Two side panels of a quadcopter end in screw tabs that need tying down, and the gap above them, between the top plate and the tail, needs a cover. One part should do both. Measure from the line of the tabs' 1.8 mm pilot holes, 21 mm apart, at the tabs' top face. The top plate's upper face is 4.1 mm higher. Its tail edge is 15 mm wide at 5 mm ahead of the line and widens to 34.6 mm at 14 mm ahead. The tail's roof begins 4.5 mm behind, at the height of the tabs, and falls away to the rear. Between the panels there are 35 mm at 10.5 mm ahead and 30.8 mm at 5.5 mm behind. It comes off for every repair, and 1,500 are made a year.

The cover is a thin cap, about 1.6 mm thick, moulded in PC-ABS. It starts level with the top plate and slopes down to meet the tail's roof. In plan it fills what the neighbours leave: two horns run forward beside the plate's tapered tail with a gap of 0.2 mm, and the sides keep 0.25 mm from the panels.

Two tapping screws go down through it into the tabs, so the same two screws hold the cap and lock both panels. Round each hole a boss reaches down to within 0.1 mm of the tab, and the screw clamps through it without bending the cap. A 4.8 mm counterbore sinks most of the head and leaves 1.3 mm of plastic under it.

The bosses and counterbores all point up and down, so the mould opens that way without slides. For this the underside dips by 0.15 mm at the cap's bend, 4.5 mm ahead of the screws, where the cap is 1.75 mm thick. With an even 1.6 mm each boss would end up to 0.08 mm below the underside at its front edge, which leaves a slit 0.4 mm deep that the mould can't form. A boss 0.1 mm taller would close the slit too, but its rear edge would stand 0.04 mm out of the cap's sloping top.

The model, in CadQuery:

```python
"""Tail cowl. The brief's datum, the line of the pilot holes at the tabs' top face, lies at y = 89.5, z = 51.9; +y points to the rear."""

import cadquery as cq

PLATE_T, ARM_T, STANDOFF_L = 2, 6, 28
BELLY_Z = 16
ARM_Z = BELLY_Z + PLATE_T
MID_Z = ARM_Z + ARM_T
DECK_Z = MID_Z + PLATE_T
ROOF_Z = DECK_Z + STANDOFF_L
TOP_Z = ROOF_Z + PLATE_T
BODY_X = 17.3
TOP_TAIL = [(BODY_X, 75.5), (7.5, 84.5)]
TAIL_SCREW_X = 10.5
TAIL_TOP_Y = 89.5
TAPPER_HOLE = 2.4
SHELL_X = 17.5
SHELL_RIM = [(SHELL_X, -160), (SHELL_X, 79), (15.4, 95), (13, 112), (12.9, 160)]  # inner edge in plan
TAB_Z = (46.5, 52)
COWL = [(76, TOP_Z), (85, 55.9), (95, 53.6), (95, 52.1), (85, 54.15), (76, 54.4)]  # the underside dips at the bend, to take in the bosses' front edges
TAIL_PLAY, TAIL_HEAD_Z, TAIL_HEAD_D = 0.25, 53.3, 4.8
SIDES = (1, -1)


def both_sides(half):
    """An outline from its half at +x."""
    return [*half, *[(-x, y) for x, y in reversed(half)]]


def pairs(x, *ys):
    return [(side * x, y) for y in ys for side in SIDES]


def tail_plan():
    return both_sides([(SHELL_X - TAIL_PLAY + 0.05, 74), *[(x - TAIL_PLAY, y) for x, y in SHELL_RIM[1:4]], (SHELL_RIM[3][0] - TAIL_PLAY - 0.15, 120)])


top_plate = (
    cq.Workplane("XY")
    .polyline(both_sides([(BODY_X + 1.1, 60), (BODY_X + 1.1, TOP_TAIL[0][1] - 1), TOP_TAIL[1]]))
    .close()
    .offset2D(0.2, "intersection")
    .extrude(60)
    .edges("|Z and >Y")
    .fillet(3.2)
)
plan = (
    cq.Workplane("XY")
    .polyline(tail_plan())
    .close()
    .extrude(60)
    .cut(top_plate)
    .cut(cq.Workplane("XY").center(0, 78 - 20 / 2).rect(50, 20).extrude(60))
)

screws = pairs(TAIL_SCREW_X, TAIL_TOP_Y)
boss = cq.Solid.makeCone(TAIL_HEAD_D / 2 + 0.8, TAIL_HEAD_D / 2 + 1.1, 2)
bosses = (
    cq.Workplane("XY", origin=(0, 0, TAB_Z[1]))
    .pushPoints(screws)
    .eachpoint(lambda loc: boss.moved(loc))
)

cowl = (
    cq.Workplane("YZ")
    .polyline(COWL)
    .close()
    .extrude(SHELL_X, both=True)
    .edges(cq.selectors.NearestToPointSelector((0, *COWL[1])))
    .fillet(3)
    .edges(cq.selectors.NearestToPointSelector((0, *COWL[2])))
    .fillet(0.3)
    .intersect(plan)
    .union(bosses)
    .copyWorkplane(cq.Workplane("XY", origin=(0, 0, TOP_Z)))
    .pushPoints(screws)
    .cboreHole(TAPPER_HOLE, TAIL_HEAD_D, TOP_Z - TAIL_HEAD_Z, 6)
)

result = cowl
```
